- Top bar of a cabinet's glazed door. It holds the pane's upper edge, the gasket and a hygrometer's holder.
- Datum: the door's front face, its top edge and the bar's middle.
- It runs flush between moulded corners 505 mm apart, 25 mm high and 22 mm deep, with the front top edge rounded 8 mm. Their legs enter 24 mm and measure 22.08 x 19.08 mm over crush ribs.
- The 5 mm pane lies 3.5 to 8.5 mm back, with 2 mm of sealant before it. Its edge is 28 mm down and grows 0.6 mm upward. The side bars' 10 mm pane lips end in 45° mitres.
- The gasket sticks to the back, 1 to 10 mm down.
- The holder's flange lies under the bar and turns down 10.5 mm back. Its two 3.4 mm holes are 16 mm back, 194 and 224 mm towards the hinges.
- Opening pull: at most 45 N.
- 1,000 a year; the door's other three bars share these corner and pane positions.

The corners fix the outline, so the bar carries it on: a tube 25 x 22 mm with an 8 mm round along its front edge. The back stays flat for the gasket.

All four door bars can use this section. That is 2 km of profile a year, so I extrude it in 6063 aluminium, saw it, mitre the fins and anodise it.

Two fins 10 mm high leave a 7 mm groove for pane and sealant, with 3 mm for growth above the pane. The rear fin ends 10 mm back, which leaves 0.5 mm to the holder and hides its flange from the front.

The wall is 1.5 mm. Even if the whole 45 N pulled at the bar's free end, 45 x 505 = 22,700 N·mm over about 790 mm³ gives 29 MPa, which is low for this alloy.

The holder carries only a small instrument, so two 2.3 mm pilot holes for 2.9 mm tapping screws are enough. The outer screw passes the corner's leg with 3 mm to spare.

The model, in FreeCAD:

```python
"""Door head, stood on end: x runs down from the door's top edge, y back from its front face, z from the bar's middle towards the hinges."""

import math

import FreeCAD as App
import Part
from FreeCAD import Vector

SIZE = 555  # the body is a cube
TUBE = 25
WALL = 1.5
FIN = 10  # height of the fins that hold a pane
GROOVE = 7
GROOVE_BACK = GROOVE + 2 * WALL
TIP_R = 0.5
BAR_L = SIZE - 2 * TUBE
DOOR_T = 22
DOOR_R = 8
TAPPER_PILOT = 2.3
METER_X = 209
HOLDER_SCREWS, HOLDER_SCREW_V = (-15, 15), 6  # beside the neck, and from the door's back


def rounded_face(points, first_r):
    """A face with square corners, rounded by first_r at the first and TIP_R at the rest."""
    corners = [Vector(x, y, -BAR_L / 2) for x, y in points]
    arcs = []
    for i, corner in enumerate(corners):
        r = first_r if i == 0 else TIP_R
        back = (corners[i - 1] - corner).normalize() * r
        ahead = (corners[(i + 1) % len(corners)] - corner).normalize() * r
        middle = corner + (back + ahead) * (1 - math.sqrt(0.5))
        arcs.append((corner + back, middle, corner + ahead))
    edges = []
    for i, (start, middle, end) in enumerate(arcs):
        edges.append(Part.Arc(start, middle, end).toShape())
        edges.append(Part.LineSegment(end, arcs[(i + 1) % len(arcs)][0]).toShape())
    return Part.Face(Part.Wire(edges))


def door_bar():
    """A tube with a pair of fins for the pane, the front one flush with the tube's front face."""
    outline = rounded_face([
        (0, 0),
        (TUBE + FIN, 0),
        (TUBE + FIN, WALL),
        (TUBE, WALL),
        (TUBE, WALL + GROOVE),
        (TUBE + FIN, WALL + GROOVE),
        (TUBE + FIN, GROOVE_BACK),
        (TUBE, GROOVE_BACK),
        (TUBE, DOOR_T),
        (0, DOOR_T),
    ], DOOR_R)
    bore = rounded_face([
        (WALL, WALL),
        (TUBE - WALL, WALL),
        (TUBE - WALL, DOOR_T - WALL),
        (WALL, DOOR_T - WALL),
    ], DOOR_R - WALL)
    length = Vector(0, 0, BAR_L)
    return outline.extrude(length).cut(bore.extrude(length))


part = door_bar()

# mitre the fins at both ends
for end in (1, -1):
    corner = Part.makePolygon([
        Vector(TUBE, 0, end * BAR_L / 2),
        Vector(TUBE + FIN, 0, end * (BAR_L / 2 - FIN)),
        Vector(TUBE + FIN, 0, end * BAR_L / 2),
        Vector(TUBE, 0, end * BAR_L / 2),
    ])
    part = part.cut(Part.Face(corner).extrude(Vector(0, GROOVE_BACK + TIP_R, 0)))

for x in HOLDER_SCREWS:
    place = Vector(TUBE, DOOR_T - HOLDER_SCREW_V, METER_X + x)
    part = part.cut(Part.makeCylinder(TAPPER_PILOT / 2, WALL, place, Vector(-1, 0, 0)))

result = part.removeSplitter()
Part.show(result)
```
